This plate surrounds the rotors of an oil motor and is clamped between the motor's body and end plate. Datum: the shaft axis, y upwards.

- Outer rotor: 56.9 mm across, 12.65 mm wide, centred at y = −2.8. It turns in this part and needs about 0.05 mm of side play.
- Dowels that line up all three pieces: 6 mm at (−20, 35) and 5 mm at (20, −35).
- Four 5/16 in screws on a 66 mm square.
- An O-ring on each side bears on this part's faces, between radius 30 and 32.5 mm from the rotor's centre.
- Oil at up to 152 bar inside.
- It must be plain to the fitter which way up it goes.
- Quantity: 4,000 a year.

The rotor slides on this bore under pressure, and iron runs well against sintered steel in oil. I cast the blank in GJL-300, with draft running both ways from mid-width, then bore and ream it in one set-up so that the 2.8 mm offset is true to the dowels.

The 57 mm bore gives the rotor 0.1 mm of play. Grinding to 12.7 mm sets the side play at 0.05 mm. The weakest section is at the sides, where the wall is 13.3 mm. That is nearly half the bore's radius, so it counts as a thick wall: 152 bar gives roughly 15.2 × (41.8² + 28.5²) / (41.8² − 28.5²) = 42 MPa at the bore, and GJL-300 breaks at about 300 MPa. The 5 mm dowel's hole leaves only 6.9 mm to the bore, but with the iron beyond it that section still has 14 mm.

Two tight dowels would fight each other. The 6 mm one locates, with 0.02 mm of play, and the 5 mm one has 0.06 mm and only stops turning. The screw holes are 8.5 mm and locate nothing. A 20 mm wide tab marks the top.

CAD program (CadQuery, mm):

```python
"""Gerotor housing."""

import cadquery as cq

DRAFT = 1.5
EDGE = 0.4  # chamfer on the cut edges that a hand meets
CLEAR_5_16 = 8.5
HOUSING_T = 12.7
MOTOR_CORNER, MOTOR_MID, MOTOR_DROP, TAB_Y, END_BOLTS = (40.5, 40.5), (42, 44), 1, 47, 66
TAB_W = 20
OFFSET = 2.8
ROTOR_D = 57
DOWELS = [(-20, 35, 6), (20, -35, 5)]
DOWEL_PLAY = (0.02, 0.06)  # the large dowel locates, the small one only stops turning


def barrel(corner, mid, radius):
    """A square with bowed sides."""
    (x, y), (a, b) = corner, mid
    return (
        cq.Sketch()
        .arc((x, -y), (a, 0), (x, y))
        .arc((x, y), (0, b), (-x, y))
        .arc((-x, y), (-a, 0), (-x, -y))
        .arc((-x, -y), (0, -b), (x, -y))
        .assemble()
        .vertices()
        .fillet(radius)
    )


def drafted(sketch, y):
    """A sketch drawn both ways from the middle of the housing, narrowing on the way."""
    return (
        cq.Workplane("XY", origin=(0, y, HOUSING_T / 2))
        .placeSketch(sketch)
        .extrude(HOUSING_T / 2, both=True, taper=DRAFT)
    )


# the tab marks the top
tab = cq.Sketch().rect(TAB_W, 8).vertices().fillet(1)

housing = (
    drafted(barrel(MOTOR_CORNER, MOTOR_MID, 3), -MOTOR_DROP)
    .union(drafted(tab, TAB_Y - 4))
    .faces("<Z or >Z")
    .edges()
    .chamfer(EDGE)
)

housing = (
    housing.faces(">Z")
    .workplane(origin=(0, 0, 0))
    .pushPoints([(0, -OFFSET)])
    .hole(ROTOR_D)
    .faces(">Z")
    .workplane(origin=(0, 0, 0))
    .rect(END_BOLTS, END_BOLTS, forConstruction=True)
    .vertices()
    .hole(CLEAR_5_16)
)

for (x, y, d), play in zip(DOWELS, DOWEL_PLAY):
    housing = housing.faces(">Z").workplane(origin=(0, 0, 0)).pushPoints([(x, y)]).hole(d + play)

result = housing
```
